In a robot's hand two fingers swing together under a ripe tomato, and each carries half of what the fruit then rests in; this is the left half, five a year. The finger is a flat plate 3.04 mm thick and 14 wide with two 3.4 mm holes, 28 and 37 mm ahead of its pivot, and its tip is at 44. When shut, the halves meet on the hand's middle plane, 13.5 mm to the right of the pivot, with the fruit centred on that plane 68 mm ahead and about 48 mm above the finger's upper face. The fruit is up to 78 mm across and 250 g, each side presses with 5 N, and the skin must not be marked.

Fruit should rest, not be pinched, so the closed halves form a bowl slightly smaller than the tomato. I choose 68 mm outside and 64 inside. A 78 mm fruit then sits on the rim with its centre √(39² − 32²) = 22 mm above it, which puts the rim 25.5 mm above the finger. Smaller fruit drops further in and is still held.

A quarter of a hollow ball on a lug has curves inside and out, so at five a year I sinter it in PA12. The wall is 2 mm. Rim and meeting edges are rounded to 0.8, because they are what touches the skin. The half stops 0.25 mm short of the middle plane, so the two shut without nipping.

The lug is 12 wide and 8 thick and runs into the shell. The 5 N acts 31 mm beyond the front screw: 5 × 31 / (8 × 12² / 6) = 0.8 MPa. Two 2.3 mm pilots take tapping screws from under the finger.

CAD program (CadQuery, mm):

```python
"""Left cup. A quarter of a hollow ball with rounded edges, on a lug. Origin on the pivot axis of its finger, 55.5 above the finger's upper face; x ahead, y to the left, z up."""

import cadquery as cq

TAPPING_PILOT = 2.3
SERVO = dict(near=10, far=30, width=20, below=28, top=10, ear=7, ear_t=2.5, holes=(14, -34), row=5, hole=4.2, horn=17.5, horn_d=20, spline=5.9)  # standard case 40 x 20, holes 48 x 10
MODULE = 1.5
PINION_TEETH = 18
GEAR_W = 7
GEAR_HUB_H = 2
GEAR_TOP = GEAR_W + GEAR_HUB_H
HAND_DECK_Z = 45
HAND_DECK_T = 6
GEAR_Y = MODULE * PINION_TEETH / 2
GEAR_Z = SERVO["horn"] - SERVO["top"] - HAND_DECK_T  # from the hand's lower plate down to the gear that carries the finger
FINGER_SCREWS = (28, 37)
FRUIT_X, CUP_R, CUP_WALL, CUP_RIM_Z = 68, 34, 2, -30

seat, middle = -HAND_DECK_Z - GEAR_Z - GEAR_TOP, (FRUIT_X, -GEAR_Y, CUP_RIM_Z)
ball = cq.Plane(origin=middle, xDir=(0, -1, 0), normal=(0, 0, 1))
lug_end = FRUIT_X - 18

lug = (
    cq.Workplane("XY", origin=(0, 0, seat))
    .center((FINGER_SCREWS[0] + lug_end) / 2, 0)
    .slot2D(lug_end - FINGER_SCREWS[0] + 12, 12)
    .extrude(8)
)
quarter = cq.Workplane("XY", origin=(FRUIT_X, 0.25 - GEAR_Y, CUP_RIM_Z - 100)).box(
    200, 100, 100, centered=(True, False, False)
)
cup = (
    cq.Workplane(ball)
    .sphere(CUP_R)
    .union(lug)
    .cut(cq.Workplane(ball).sphere(CUP_R - CUP_WALL))
    .intersect(quarter)
    .faces(">Z or <Y")
    .edges()
    .fillet(0.4 * CUP_WALL)
)
screws = (
    cq.Workplane("XY", origin=(0, 0, seat))
    .pushPoints([(x, 0) for x in FINGER_SCREWS])
    .circle(TAPPING_PILOT / 2)
    .extrude(8)
)

result = cup.cut(screws)
```
